A sealed breaker pole is filled with SF6 through its bottom cover. This is the body of the fill valve. The datum is its seat on the cover; "out" is toward the air.

- Seat: a 4.5 mm floor with a 14.5 hole, then a 3 mm plate. Two walls 24.2 apart, in a well 30 long, can stop it turning. A 14 × 2 O-ring lies under it, round the shank, in a recess in the floor 19.2 across and 1.5 deep.
- Outside: a nut and a cap, both M14×1. The cap's 8 × 3 ring must land on a smooth face 24.1 mm out.
- Inside: a poppet 7 mm across with a 4 × 1.5 ring, a 6.5 mm spring and a pressed plug of 8.04 mm go in from the gas side. Stacked, they are 22.5 long. Spring and gas shut the poppet outward.
- A filling pin must reach the poppet from outside.
- Moving parts pass 25 mm inward of the seat.
- 3,000 a year.

The head sits on the gas side, so gas pressure pushes it onto its O-ring. I turn the body from 24 mm hexagon brass bar. The bar's own flats then stop it turning, with 0.1 mm a side, and no milling is needed.

The head is 8 mm high and the shank reaches 24.1 mm out. Its last 2 mm are reduced to 12.5 mm, below the thread's root, so the cap's ring lands on a clean end face.

An 8 mm pocket takes poppet and spring and gives the plug its press fit. It ends in a 90 degree cone down to a 6 mm port. The cone centres the poppet's ring as it closes. The pocket's depth puts the ring about 0.25 mm into its seat. The filling pin enters through the port.

CAD program (CadQuery, mm):

```python
"""Valve body."""

import math

import cadquery as cq

VALVE_THREAD = 14
VALVE_AF, VALVE_HEAD, VALVE_SHANK = 24, 8, 24.1
VALVE_NOSE_D, VALVE_NOSE = 12.5, 2
POCKET_D, PORT_D = 8, 6
PLUG_L = 5
POPPET_T = 2
POPPET_NECK = 1.5
SPRING_FITTED = 14
SPRING_SEAT = POPPET_NECK + POPPET_T
POCKET_DEPTH = PLUG_L + SPRING_FITTED + SPRING_SEAT
CONE_FOOT = VALVE_HEAD - POCKET_DEPTH + 0.25  # spring and gas press the ring this far into its seat
CONE_TOP = CONE_FOOT + (POCKET_D - PORT_D) / 2


def hexagon(across_flats, height, z=0):
    return (
        cq.Workplane("XY")
        .workplane(offset=z)
        .polygon(6, across_flats / math.cos(math.pi / 6))
        .extrude(height)
    )


shank = cq.Workplane("XY").circle(VALVE_THREAD / 2).extrude(-(VALVE_SHANK - VALVE_NOSE))
nose = cq.Workplane("XY").circle(VALVE_NOSE_D / 2).extrude(-VALVE_SHANK)

body = hexagon(VALVE_AF, VALVE_HEAD).union(shank).union(nose)
body = body.faces(">Z").workplane().hole(POCKET_D, VALVE_HEAD - CONE_TOP)
body = (
    body.faces(">Z")
    .workplane(offset=CONE_TOP - VALVE_HEAD)
    .cskHole(PORT_D, POCKET_D, 90)  # the cone centres the poppet's ring
)

result = body
```
